- Two parallel steel beams carry the rails for roller trolleys that support heavy pipe. This part holds the beams at their distance.
- The beams' facing sides are 610 mm apart. They stand from 10 to 110 mm above the hall floor, which is the datum. Their corners are rounded by 16 mm, so the facing sides are flat only from 26 to 94 mm.
- Trolleys pass over every tie. The tail of each trolley's lifting screw comes down to 94 mm above the floor, midway between the beams.
- Load: a loaded trolley weighs about 17.5 kN. Allow a tenth of that, 1.75 kN, as a side push that spreads or closes the beams. It acts on the rails, whose tops are 174 mm above the floor.
- It must also keep the beams from rolling over.
- Permanent joint; painted workshop equipment.
- 180 a year.

Strength hardly matters here. A square tube of 80 by 4 mm has about 1,170 mm² of section, so 1.75 kN gives 1.5 MPa. At the top of a rail the push also rolls its beam, with at most 1.75 kN × 174 mm = 305 N m. If one tie takes all of that, its section modulus of 27,800 mm³ keeps the stress to 11 MPa. What counts is a deep joint to each beam, because a flat bar would hold the distance but let the beams roll.

The screw tails set the depth. With its underside level with the beams', at 10 mm, an 80 mm tube ends at 90 mm and leaves 4 mm under the lowest screw. A 100 mm tube, as high as the beams, would be hit.

The tie is stock S235 hollow section, sawn square to 610 mm, with no holes. The saw cut sets the distance between the beams, so a stop on the saw keeps all six alike. Each end meets its beam only above the rounded corner, from 26 to 90 mm, and the tie's bottom wall stands 5 to 16 mm clear of it. So each end is welded across the top and down both sides as far as that corner, and not underneath. The two side welds, 56 mm deep with a throat of 3 mm, would bear the 305 N m alone at 97 MPa, about half of what a fillet weld in S235 may carry. The tie is painted with the track.

The part in build123d (millimetres):

```python
"""Track tie. It is drawn along z, with one end at z = 0. In the track it lies level from beam to beam, y points up, and its axis is 50 mm above the floor."""

from build123d import *

PIPE_GAUGE = 750
BEAM_W = 140
TIE = 80
STEEL = "mild steel S235"
GREY = "#6c707c paint"
UP = Location()
CUT = Mode.SUBTRACT


def plate(w, h, t, r=0, at=(0, 0), face=UP, mode=Mode.ADD):
    with BuildSketch(Plane(face)) as sketch:
        with Locations(at):
            RectangleRounded(w, h, r) if r else Rectangle(w, h)
    extrude(sketch.sketch, t, dir=Plane(face).z_dir, mode=mode)


def box_tube(w, h, wall, long):
    """Cold-formed hollow section, EN 10219, along z."""
    plate(w, h, long, 2 * wall)
    plate(w - 2 * wall, h - 2 * wall, long, wall, mode=CUT)


PIECES = {}


def title(make):
    words = [w.upper().replace("X", "x") if any(c.isdigit() for c in w) else w for w in make.__name__.split("_")[1:]]
    return " ".join([words[0].capitalize(), *words[1:]])


def listed(**entry):
    def enter(make):
        PIECES[title(make)] = entry if "bought" in entry else {"folder": make.__name__[5:], **entry}
        return make
    return enter


def made(material, finish):
    return listed(material=material, finish=finish)


@made(STEEL, GREY)
def make_track_tie():
    with BuildPart() as p:
        box_tube(TIE, TIE, 4, PIPE_GAUGE - BEAM_W)
    return p.part


result = make_track_tie()
```
